Design the body of a lamp that stands beside the camera of a sewer crawler. One piece serves left and right, turned over.

Datum: the lamp's axis, with z running back from the window end.

- Window 30 × 3 on a 27 × 1.5 O-ring, held by a screwed ring, M34 × 1, 38 mm outside.
- Reflector 26.2 mm across; LED board 26 mm across, its back at z 22, two M2 screws at y ±9, wires at x 7.
- The LED takes about 4 W, and its heat must leave through the body.
- Bracket: a flat face at x 15, from z 47 to 58, with two M3 screws at z 51, y ±6.5. A hollow spigot, 5 mm across and 4 long, brings the wires in at z 53 with a 5 × 1.5 O-ring.
- A moving arm passes behind: stay inside z + y = 66, on either side.
- The crawler may push against the lamp's front with 190 N.
- IP68. 400 a year.

Heat and sealing both favour one solid body, so it is turned from 6061 bar, 38 mm across and 58 long.

The front is bored 26.4 mm down to z 22. Behind that the metal stays solid apart from a 6.5 mm wire hole beside the axis, so the LED board lies on a thick seat. Four grooves, 2 wide and 1.5 deep, add about a fifth to the outside surface.

The wire hole runs back to z 55 and meets a 5.1 mm cross hole from the bracket's side. The first 2 mm of that is opened to 7.3 mm for the O-ring round the spigot.

The last 12 mm have the flat for the bracket. The tail is cut to a wedge, 14 mm wide at the end and widening at 45°. Its corner comes to z + y = 65, just inside the arm's line. Cutting both flanks alike lets one piece fit either side.

The part in FreeCAD (millimetres):

```python
"""Side lamp. z runs back from the window; the flat on +x sits on the bracket."""

import FreeCAD as App
import Part
from FreeCAD import Vector

GROOVE = {2: (2.6, 1.5), 1.5: (2, 1.15)}  # cord: width and depth of its groove
LAMP_BORE, LAMP_DEPTH, WINDOW_D, WINDOW_T, LED_SCREW_R, LED_WIRES, LED_WIRE_WAY = 26.4, 22, 30, 3, 9, 7, 6.5
WINDOW_SEAT = WINDOW_T + GROOVE[1.5][1]  # squeezes the window's O-ring by 0.35, and by 0.17 with cord, glass and seat at their limits
SIDE_LAMP_FRONT = -83
SIDE_LAMP_R = 19
SIDE_LAMP_LENGTH = 58
SIDE_FLAT = 15
SIDE_WIRE_X = -30
SIDE_SCREW_X = -32
SIDE_SCREW_Z = 6.5
SIDE_WAY = 5.1
SIDE_GLAND = 7.3
PITCH = {1.6: 0.35, 2: 0.4, 2.5: 0.45, 3: 0.5, 4: 0.7, 5: 0.8, 6: 1}
X, Y, Z = Vector(1, 0, 0), Vector(0, 1, 0), Vector(0, 0, 1)
SIDES = (-1, 1)


def turned(profile):
    """Revolves (radius, z) corners about z."""
    points = [Vector(radius, 0, z) for radius, z in profile]
    return Part.Face(Part.makePolygon(points + points[:1])).revolve(Vector(0, 0, 0), Z, 360)


def bored(places, way, profile):
    """A round feature of (radius, depth) corners at each place, going in along way."""
    tool = turned([(0, profile[0][1]), *profile, (0, profile[-1][1])])
    turn = App.Rotation(Z, way)
    return [tool.transformed(App.Placement(p, turn).toMatrix()) for p in places]


def drilled(places, way, d, depth):
    return bored(places, way, [(d / 2, 0), (d / 2, depth)])


def tapped(places, way, m, depth):
    """A blind thread, and the tap drill's run-out under it."""
    core = (m - PITCH[m]) / 2
    return bored(places, way, [(m / 2, 0), (m / 2, depth), (core, depth), (core, depth + 2 * PITCH[m])])


def lamp_socket(place, way, across, depth=LAMP_DEPTH):
    """Seat of a window with its O-ring, a reflector and an LED board."""
    seat = bored([place], way, [(WINDOW_D / 2 + 0.05, 0), (WINDOW_D / 2 + 0.05, WINDOW_SEAT), (LAMP_BORE / 2, WINDOW_SEAT), (LAMP_BORE / 2, depth)])
    return seat + tapped([place + way * depth + across * (s * LED_SCREW_R) for s in SIDES], way, 2, 3.1)


def spigot_seat(place, way, depth):
    """Guides a lamp bracket's spigot, and squeezes the O-ring round it."""
    gland, width, r = SIDE_GLAND / 2, GROOVE[1.5][0], SIDE_WAY / 2
    return bored([place], way, [(gland + 0.3, 0), (gland, 0.3), (gland, width), (r, width), (r, depth)])


BEZEL_THREAD = (34, 1, 5.5)  # diameter, pitch, length
SIDE_FINS = range(17, 36, 6)
SIDE_TAIL = 15
SIDE_HOLLOW = 33

r, end, nose = SIDE_LAMP_R, SIDE_LAMP_LENGTH, BEZEL_THREAD[0] / 2
fins = [p for z in SIDE_FINS for p in ((r, z), (r - 1.5, z), (r - 1.5, z + 2), (r, z + 2))]
part = turned([(0, 0), (nose - 0.6, 0), (nose, 0.6), (nose, BEZEL_THREAD[2]), (nose - 0.7, BEZEL_THREAD[2]), (nose - 0.7, 8), (r, 8), *fins, (r, end), (0, end)])
part = part.cut(lamp_socket(Vector(0, 0, 0), Z, Y))
part = part.cut(drilled([Vector(LED_WIRES, 0, LAMP_DEPTH)], Z, LED_WIRE_WAY, SIDE_HOLLOW))  # wire way, beside the solid seat that cools the LED
for s in SIDES:  # the tail is a wedge, to clear the raised arm
    corners = [(s * 7, end), (s * 7, end - 2), (s * (r + 1), end - SIDE_TAIL), (s * (r + 1), end)]
    points = [Vector(-r, y, z) for y, z in corners]
    part = part.cut(Part.Face(Part.makePolygon(points + points[:1])).extrude(X * (2 * r)))
part = part.cut(Part.makeBox(r, 2 * r, 12, Vector(SIDE_FLAT, -r, end - 12)))
part = part.cut(spigot_seat(Vector(SIDE_FLAT, 0, SIDE_WIRE_X - SIDE_LAMP_FRONT), -X, SIDE_FLAT - 1))
part = part.cut(tapped([Vector(SIDE_FLAT, s * SIDE_SCREW_Z, SIDE_SCREW_X - SIDE_LAMP_FRONT) for s in SIDES], -X, 3, 6.8))

result = part.removeSplitter()
Part.show(result)
```
